We need the white top cover of a parcel drone. It keeps rain off batteries and electronics and comes off by hand at every loading.

Datum: x aft from the craft's centre, y sideways, z up from the ground, in mm.
- Four captive studs sit in grommets with a 6 mm neck: (−383, ±118), underside of the cover at z 243.5; (378, ±84), underside at z 247.5.
- Sponge strips, 6 wide, stand on the decks and seal against the cover's underside. Their outer edge runs through (−393, ±140) and (−412, ±60) at the nose, and along x 395 out to y ±140 at the tail.
- A carton, y ±130, swings below. Its upper corners rise to z 332 at x −141 and x 111.
- Batteries, y ±98 with edges rounded to 5, reach z 299 at x −320 to −238 and 208 to 290; their buckles, inside y ±63, reach z 303. Receivers reach z 330 at x −214 and 184.
- The flight controller reaches z 263 at x −369 to −325, y ±42. The holders of the battery plugs reach z 253 at x −333 to −308 and 278 to 303, out to y ±138.
- Side fairings, out to y ±203, top out at z 216 (x −362), 240 (x 20) and 228 (x 362). Inside each, amidships, a flat aluminium strip lies at z 240 from y 149 to 173. The fairings' tops start at y 174 and fall slightly outward. Under strip and fairing on the left (−y) sit a waterproof servo, x 35 to 75, and the servo regulator, x −118 to −72, which isn't specified as waterproof.

Stay below z 400. Warm air must get out. 50 a year; a large moulding tool is out of the question.

One light shell has to clear a swinging carton, and 50 a year must pay for its tool. I vacuum-form it from white polycarbonate over a plug and let a router cut outline, holes and vents. The colour is in the sheet, so it needs no paint.

The wall is 1 mm. The shape is open below and has no undercuts, so it lifts off the plug. Its top reaches z 365 ahead of the middle. The shoulders stay high out to y 134, because the carton's corners come up there; about 4 mm remains at the end of the swing. Further out the skin falls to z 242 amidships at y 204, just above the fairings.

Flat areas at both ends give the four stud grommets square seats in 6 mm holes, and close on the sponge strips. The outline's corners are rounded to 14 mm. A tapered vent in each shoulder, 10 mm wide narrowing to 6.5, lets warm air out. Rain that falls through it lands on the aluminium strip and the fairing, over 120 mm from the nearest battery. The electronics are not yet safe from it: some drips through the 1 mm gap between strip and fairing. On the left it falls on the servo, which is waterproof, but along the strip it can creep the 75 mm to the regulator. Both vents must therefore move 12 mm outward, to start at y 176. Then the rain falls on the fairings alone, and they shed it outward.

The model, in FreeCAD:

```python
"""Cover."""

import math
import FreeCAD as App
import Part
from FreeCAD import Vector


def lever(one, other):
    """A face round two circles, each given as (centre, radius), with straight flanks."""
    (a, ra), (b, rb) = one, other
    a, b = Vector(*a), Vector(*b)
    way = (b - a).normalize()
    turn = math.degrees(math.acos((ra - rb) / (b - a).Length))
    left, right = [App.Rotation(Vector(0, 0, 1), side * turn).multVec(way) for side in (1, -1)]
    return Part.Face(Part.Wire([
        Part.LineSegment(a + right * ra, b + right * rb).toShape(),
        Part.Arc(b + right * rb, b + way * rb, b + left * rb).toShape(),
        Part.LineSegment(b + left * rb, a + left * ra).toShape(),
        Part.Arc(a + left * ra, a - way * ra, a + right * ra).toShape(),
    ]))


COVER_POSTS = {"front": (383, 118, 6), "rear": (378, 84, 10)}  # x, y and length of the receptacles for the cover's quarter-turn studs
COVER_GROMMET = (6, 3.2, 9, 1.5)
COVER_WALL = 1
COVER_Y = (0, 50, 100, 134, 166, 204, 210)  # where the heights of each row stand
COVER_ROWS = [  # x, then the top's height from the centre line out to the edge
    (-425, 244.5, 244.5, 244.5, 244.5, 243, 210, 204),
    (-405, 244.5, 244.5, 244.5, 244.5, 243, 212, 206),
    (-376, 272, 262, 244.5, 244.5, 243, 216, 210),
    (-352, 295, 283, 264, 250, 243, 219, 214),
    (-325, 320, 310, 295, 265, 246, 222, 217),
    (-300, 340, 331, 313, 280, 251, 224, 220),
    (-275, 346, 338, 318, 292, 257, 226, 222),
    (-228, 342, 335, 319, 305, 266, 231, 226),
    (-170, 360, 355, 344, 334, 282, 236, 231),
    (-110, 365, 358, 346, 339, 287, 239, 234),  # this shoulder clears the parcel's front corner in the swing
    (-50, 354, 348, 337, 328, 284, 241, 236),
    (25, 341, 337, 330, 323, 283, 242, 237),
    (115, 339.5, 339, 338.5, 337.5, 284, 242, 237),
    (200, 336, 334, 325, 305, 268, 239, 235),
    (268, 339, 337, 326, 286, 256, 235, 231),
    (292, 336, 334, 318, 268, 251, 234, 230),
    (310, 305, 301, 282, 259, 248, 233, 229),
    (328, 260, 259, 256, 252, 245, 232, 228),
    (356, 248.5, 248.5, 248.5, 248.5, 244, 230, 226),
    (410, 248.5, 248.5, 248.5, 248.5, 243, 227, 223),
]
COVER_PLAN = [(-418, 60), (-398, 146), (-375, 158), (-375, 204), (376, 204), (376, 158), (398, 146)]  # half of the trim line
COVER_CORNER = 14
COVER_SCREWS = [(way * x, side * y) for way, (x, y, _) in zip((-1, 1), COVER_POSTS.values()) for side in (-1, 1)]
VENT = ((8, 169, 10), (80, 178, 6.5))  # x, y and width at the head and the tail of the vent in each shoulder


def smooth(xs, ys, x):
    """The value at x on a fair curve that passes through the rows and never overshoots them."""
    rates = [(b - a) / (q - p) for p, q, a, b in zip(xs, xs[1:], ys, ys[1:])]
    slopes = [rates[0], *(2 * p * q / (p + q) if p * q > 0 else 0 for p, q in zip(rates, rates[1:])), rates[-1]]
    k = min(max(sum(p <= x for p in xs) - 1, 0), len(xs) - 2)
    h = xs[k + 1] - xs[k]
    t = (x - xs[k]) / h
    return (1 + 2 * t) * (1 - t) ** 2 * ys[k] + t * (1 - t) ** 2 * h * slopes[k] + t * t * (3 - 2 * t) * ys[k + 1] + t * t * (t - 1) * h * slopes[k + 1]


def steps(first, last, count):
    return [first + (last - first) * k / count for k in range(count + 1)]


def cover_top(x, y):
    """Height of the cover's outside."""
    xs, *columns = zip(*COVER_ROWS)
    row = [smooth(xs, column, x) for column in columns]
    return smooth([-y for y in COVER_Y[:0:-1]] + list(COVER_Y), row[:0:-1] + row, y)


def cover_line(x, depth):
    """The cover's section at x, depth under its outside."""
    points = []
    for y in steps(-COVER_Y[-1], COVER_Y[-1], 30):
        along, across = (cover_top(x + 2, y) - cover_top(x - 2, y)) / 4, (cover_top(x, y + 2) - cover_top(x, y - 2)) / 4
        points.append(Vector(x, y, cover_top(x, y) - depth * math.sqrt(1 + along ** 2 + across ** 2)))
    curve = Part.BSplineCurve()
    curve.interpolate(Points=points, Parameters=[float(k) for k in range(len(points))])
    return curve.toShape()


def cover_section(x):
    top, under = cover_line(x, 0), cover_line(x, COVER_WALL)
    return Part.Wire([
        top,
        Part.makeLine(top.valueAt(top.LastParameter), under.valueAt(under.LastParameter)),
        under,
        Part.makeLine(under.valueAt(under.FirstParameter), top.valueAt(top.FirstParameter)),
    ])


def cover_loft():
    """The cover's wall before it is trimmed, lofted from row to row."""
    xs = [row[0] for row in COVER_ROWS]
    faces = []
    for fore, aft in zip(xs, xs[1:]):
        bay = Part.makeLoft([cover_section(x) for x in steps(fore, aft, 6)], True, False, False, 8)
        for face in bay.Faces:
            # the bays are open to each other, only the two outer ends are closed
            x = face.CenterOfMass.x
            if face.BoundBox.XLength > 1 or abs(x - xs[0]) < 0.1 or abs(x - xs[-1]) < 0.1:
                faces.append(face)
    skin = Part.makeCompound(faces)
    skin.sewShape()
    return Part.makeSolid(skin.Shells[0])


def cover_plan(height):
    """The trim line with its holes and vents, seen from above, as a prism."""
    points = [Vector(x, -y, 0) for x, y in COVER_PLAN] + [Vector(x, y, 0) for x, y in COVER_PLAN[::-1]]
    plan = Part.Face(Part.makePolygon(points + points[:1])).extrude(Vector(0, 0, height))
    plan = plan.makeFillet(COVER_CORNER, [e for e in plan.Edges if e.BoundBox.ZLength > height / 2])
    holes = [Part.makeCylinder(COVER_GROMMET[0] / 2, height, Vector(x, y, 0)) for x, y in COVER_SCREWS]
    for side in (-1, 1):
        vent = lever(*[((x, side * y, 0), width / 2) for x, y, width in VENT])
        holes.append(vent.extrude(Vector(0, 0, height)))
    return plan.cut(holes)


wall = cover_loft()
cover = wall.common(cover_plan(400))

result = cover
Part.show(result)
```
